- Two of these pull a plate that clamps a throwaway syringe. Pushing a thumb slide 1.2 mm forward lets the syringe go.
- Datum: the plate's rear face, x = 0, positive backward.
- Plate: 2 mm steel with a 1.7 mm hole for each rod. It must come off for service.
- Guides: 2.1 mm holes in aluminium at x = 4.5 to 9.5 and 56.5 to 66.5.
- Spring: 2.5 mm inside, round the rod from x = 66.5 to 87.5.
- Thumb slide: printed nylon, with a 2.25 mm hole from x = 87.5 to 94.5. This joint is permanent.
- Pull: 17 N on each rod, all the time.
- Spilt sample and alcohol reach it.
- 120 a year.

The rod is 2 mm ground stainless 303 bar. The ground surface slides in the 2.1 mm guides as bought, so only the ends are turned.

At the front a 1.6 mm stud, 3.8 mm long, passes through the 2 mm plate and leaves 1.8 mm for an M1.6 nut, which is 1.3 mm high. The thread begins inside the plate's thickness, so the nut can draw the plate against the rod's shoulder. A nut also lets the plate come off. The thread's root carries 17/1.08 = 16 MPa.

At the back the plain rod is bonded 7 mm deep in the slide. The 2.25 mm hole leaves room for adhesive, and the bond sees 17/(π × 2 × 7) = 0.4 MPa. A 0.3 mm chamfer helps the end in. The whole rod is 98.3 mm long.

CAD program (FreeCAD, mm):

```python
"""Release rod, along z: positive backward, with the plate's rear face at z = -84.5."""

import FreeCAD as App
import Part
from FreeCAD import Vector

NOSE_ROWS = [(-80, 20, -12.6, 7), (-69.5, 24, -13.6, 11), (-68.5, 24, -13.6, 11.3), (-66, 19.6, -12.8, 10.4)]  # sections of the device's nose: place along z, width, bottom, top; only the first place is used here
NOSE = NOSE_ROWS[0][0]
ROD_D = 2
ROD_END = 10
STUD_D = 1.6
ROD_STUD_L = 3.8
NOSE_RING_L = 3.6
NOSE_RECESS = 0.6
BARREL_X = NOSE - NOSE_RING_L + NOSE_RECESS
FLANGE_T = 1.5
CLAMP_X = BARREL_X - FLANGE_T


def release_rod_profile():
    r, s, tip = ROD_D / 2, STUD_D / 2, CLAMP_X - ROD_STUD_L
    return [(0, tip), (s - 0.25, tip), (s, tip + 0.25), (s, CLAMP_X), (r, CLAMP_X), (r, ROD_END - 0.3), (r - 0.3, ROD_END), (0, ROD_END)]


points = [Vector(x, 0, z) for x, z in release_rod_profile()]
profile = Part.Face(Part.makePolygon(points + points[:1]))

result = profile.revolve(Vector(0, 0, 0), Vector(0, 0, 1), 360)
Part.show(result)
```
